Two steel plates, each 4 mm thick, form the base of a wheeled robot. Four of these parts hold them apart, with 207 mm between their facing sides. The upper plate carries a column with a screen, about 20 kg in all.

Each plate has a 6.6 mm hole on the part's axis, and an M6 screw comes through it with 12 mm of thread to spare. In a hard stop one post sees about 100 N along its axis and 13 N sideways at the top. The plates must stay parallel, since a scanner and the column take their level from them.

The nearest neighbour is a spring bracket, whose foot ends 26 mm from the post's axis. The base is dry inside. Yearly need: 6,000.

This is a spacer whose end faces matter more than its strength. Bright 6061-T6 bar, 20 mm across, needs no turning on the outside. It is faced to 207 mm, chamfered 0.5 mm and tapped M6 at both ends.

The sideways 13 N bends the post in an S, with 13 N x 207 / 2 = 1.35 N m at each end. Over the tapped section that is 1.35 N m / 779 mm³ = 1.7 MPa. To keep the end from rocking on the plate, the screw must hold it with 1.35 / 0.0095 = 142 N, which an M6 exceeds many times over. A thin post would have a smaller foot and would rock sooner.

The threads are 16 mm deep for 12 mm of screw, so that the screws clamp the plates before they bottom. The bracket's foot stays 16 mm away. Both ends are alike, so a post cannot be fitted upside down.

The model, in CadQuery:

```python
"""Deck post."""

import cadquery as cq

WALL = 3
BAND_TOP = 297
WHEEL_D = 140
AXLE_FLATS = 18
CHASSIS_Z, PLATE_T = WHEEL_D / 2 + AXLE_FLATS / 2, 4
FLOOR = CHASSIS_Z + PLATE_T  # top of the chassis plate
DECK_TOP = BAND_TOP - WALL
DECK_Z = DECK_TOP - PLATE_T
DECK_POST_D = 20


def post(d, length, thread, deep):
    return (
        cq.Workplane("XY")
        .circle(d / 2)
        .extrude(length)
        .faces("<Z or >Z")
        .edges()
        .chamfer(0.5)
        .faces("<Z")
        .workplane()
        .hole(thread, deep)  # tapped
        .faces(">Z")
        .workplane()
        .hole(thread, deep)  # tapped
    )


DECK_POST = (DECK_POST_D, DECK_Z - FLOOR, 6, 16)  # diameter, length, thread and its depth


result = post(*DECK_POST)
```
